Six machines a year each need a column that holds up the tail end of a heavy mandrel. It stands on a base plate, whose top is height zero. At 749.5 mm it carries a cap plate 240 mm square, centred 20 mm behind the column's axis, and the support's axis runs 894.5 mm up. The mandrel weighs on a point up to 290 mm in front of the column's axis with 1.7 kN, and the support is pressed against it by a screw, which pushes the column back with about 2 kN at axis height. It should yield by no more than 0.15 mm there. An emergency stop is screwed to the middle of the face towards the mandrel, with two M5 screws at 569.5 and 659.5 mm.

The push at the top governs: 2 kN at 894.5 mm makes 1.8 kNm at the foot, while the mandrel's weight tips the other way with only 0.5 kNm. What counts is how far the axis moves.

Square hollow section is stiff in both directions and comes ready-made, so I saw S235 tube 180 × 180 × 8 to 749.5 mm and weld it between base and cap. With its rounded corners its second moment is 25.9 × 10⁶ mm⁴, and the axis yields by about 0.09 mm, three fifths of what is allowed. The stress at the foot is 1,800,000/288,000 = 6 MPa. At 180 mm the tube also leaves at least 10 mm of the cap on every side for welding.

The 8 mm wall is thick enough to tap, so the emergency stop's two M5 holes go straight into the front face and need no nuts inside a closed tube.

CAD program (CadQuery, mm):

```python
"""Tailstock post. It stands on z = 0; the mandrel lies towards +y, so the post's front face is the one that looks BACK here."""

import cadquery as cq

UP = (0, 0, 1)
BACK = (0, 1, 0)
GROUND_OFF = 0.5


def box_section(width, height, wall, length):
    """Rectangular hollow section, EN 10219."""
    outer = cq.Workplane("XY").rect(width, height).extrude(length).edges("|Z").fillet(2 * wall)
    inner = (
        cq.Workplane("XY")
        .rect(width - 2 * wall, height - 2 * wall)
        .extrude(length)
        .edges("|Z")
        .fillet(wall)
    )
    return outer.cut(inner)


WAY_TUBE = (120, 100, 5)
WAY_BAR = (180, 20)
SLEEPER = (100, 20, 800)
WAY_FLOOR = (490, 6)
WAY_T = WAY_BAR[1] - GROUND_OFF
WAY_Z = SLEEPER[1] + WAY_FLOOR[1] + WAY_TUBE[1] + WAY_T
TAIL_BASE_T = 20
SHOE_H = 20
TAIL_Z = WAY_Z + SHOE_H + TAIL_BASE_T
POST = (180, 180, 8)
CAP_Z = 935
STATION_HOLES = [(-45, 0), (45, 0)]
STATION_Z = 800
STATION_AT = cq.Plane(origin=(0, POST[1] / 2, STATION_Z - TAIL_Z), xDir=UP, normal=BACK)

post = box_section(*POST, CAP_Z - TAIL_Z)
holes = (
    cq.Workplane(STATION_AT)
    .pushPoints(STATION_HOLES)
    .circle(2.5)
    .extrude(-(POST[2] + 1))
)

result = post.cut(holes)
```
